Filter mats in the ceiling of a spray cabin lie in six loose grids, three on each side of the middle. This member carries their inner edges.

- It runs between two hanger plates, 150 mm wide, whose facing sides are 1,600 mm apart.
- Each grid is 818 mm wide and weighs about 6 kg with its mat. Its inner edge lies 40 mm from the cabin's centre line, its outer edge on a side ledge.
- To come out, a grid slides 30 mm toward the centre until its outer edge drops off the ledge. It must stay supported meanwhile.
- At the rear end a paint manifold stands with its top 55 mm below the grids' resting level.
- Clean air blows down past it; dust must not gather and fall on wet lacquer.
- One per cabin, 25 a year.

The sliding grids decide the width. At rest each needs a shelf under an edge 40 mm from the centre, and on the way out that edge comes to 10 mm. A tube 150 mm wide has a top that is flat for 69 mm to each side, so a grid has 29 mm of flat support at rest and 59 mm when pushed in. It also matches the hanger plates, to which the ends are welded.

I take rectangular tube, 150 × 50 × 3 mm in S235, sawn to 1,600 mm and powder coated after welding. A closed section has no ledges inside the air stream. The 50 mm height leaves 5 mm over the manifold.

The load is small: half of six grids is 18 kg, and the beam itself weighs about 14.3 kg. Over 1,600 mm that bends it by some 0.15 mm. Nothing is screwed to it, so 3 mm of wall is enough and there are no holes.

The model, in build123d:

```python
"""Ceiling beam."""

from build123d import *

LENGTH = 1800
TUBE = 90
LIGHT_WALL = 3
SPAN_Y = LENGTH - 2 * TUBE
SPINE_W = 150
SPINE_H = 50
ROD_HANGER_T = 10
ROD_L = SPAN_Y - 2 * ROD_HANGER_T
Y = Vector(0, 1, 0)


def box_tube(w, h, wall, length, along):
    """Hollow section about the origin, w on the axis that follows `along`, h on the next."""
    with BuildSketch() as section:
        RectangleRounded(w, h, 2 * wall)
        RectangleRounded(w - 2 * wall, h - 2 * wall, wall, mode=Mode.SUBTRACT)
    plane = Plane(along * (-length / 2), x_dir=(along.Z, along.X, along.Y), z_dir=along)
    extrude(plane * section.sketch, length, dir=along)


with BuildPart() as tube:
    box_tube(SPINE_H, SPINE_W, LIGHT_WALL, ROD_L, Y)

result = tube.part
```
